A ball shades a light sensor on a sun tracker. This part holds the ball above two parallel rods.

- Datum: midway between the rods, measured square to them.
- The rods are Ø8, at −24 and 24, each with a 5.1 mm cross hole and an M4 set screw in its end.
- The ball's centre is at 120. Its flange starts at 75 and has an M5 thread, 12 deep.
- The ball must be adjustable by 15 mm up or down.
- A knock of 50 N can hit the ball from any side, and nothing may stay bent.
- Open air, rain and salt, with constant shaking by the wind.
- One per tracker, 200 a year.

The holes allow a 5 mm bar, so the material has to supply the strength. With the ball raised by 15 mm, a 50 N knock acts 107 mm above the upper rod's top face: 5,350 N·mm on a section of 12.3 mm³ is 435 MPa. Stainless 303 would stay bent. Quenched and tempered 42CrMo4 yields above about 650 MPa, so I use that.

The stem is turned, with 12 mm of M5 thread at its upper end. Ten millimetres of that enter the flange. At the flange the knock's lever is only 45 mm, so the thinner thread root sees less stress than the plain bar below.

The overall length is 130 mm. The foot reaches to −45, which is 17 mm below the lower rod. The ball can therefore rise by 15 mm while both rods still hold the stem over their full width. Lowering it just pushes the foot further through.

The steel would rust outdoors. Zinc flake protects it with a coat of only 8 µm, which the 5.1 mm holes accept.

The part in build123d (millimetres):

```python
"""Stem. The solid starts with its foot at z = 0, 45 mm below the datum midway between the rods; STEM_FOOT and STEM_TOP are measured from that datum."""

import math
from build123d import *

LEAD_IN = 0.5
STEM_D = 5
STEM_FOOT = -45
STEM_TOP = 85


def corners(points):
    """A line of (diameter, z), with a corner broken where a third number gives the chamfer."""
    line = []
    for k, (d, z, *broken) in enumerate(points):
        for other in (points[k - 1], points[(k + 1) % len(points)]) if broken else ():
            run = math.hypot((other[0] - d) / 2, other[1] - z)
            line.append((d + (other[0] - d) * broken[0] / run, z + (other[1] - z) * broken[0] / run))
        if not broken:
            line.append((d, z))
    return line


def half_section(points):
    with BuildSketch(Plane.XZ) as section:
        with BuildLine():
            Polyline(*[(d / 2, z) for d, z in corners(points)], close=True)
        make_face()
    return section.sketch


STEM_L = STEM_TOP - STEM_FOOT
STEM_LINE = [(0, 0), (STEM_D, 0, 0.8), (STEM_D, STEM_L, LEAD_IN), (0, STEM_L)]

with BuildPart() as stem:
    revolve(half_section(STEM_LINE), Axis.Z)

result = stem.part
```
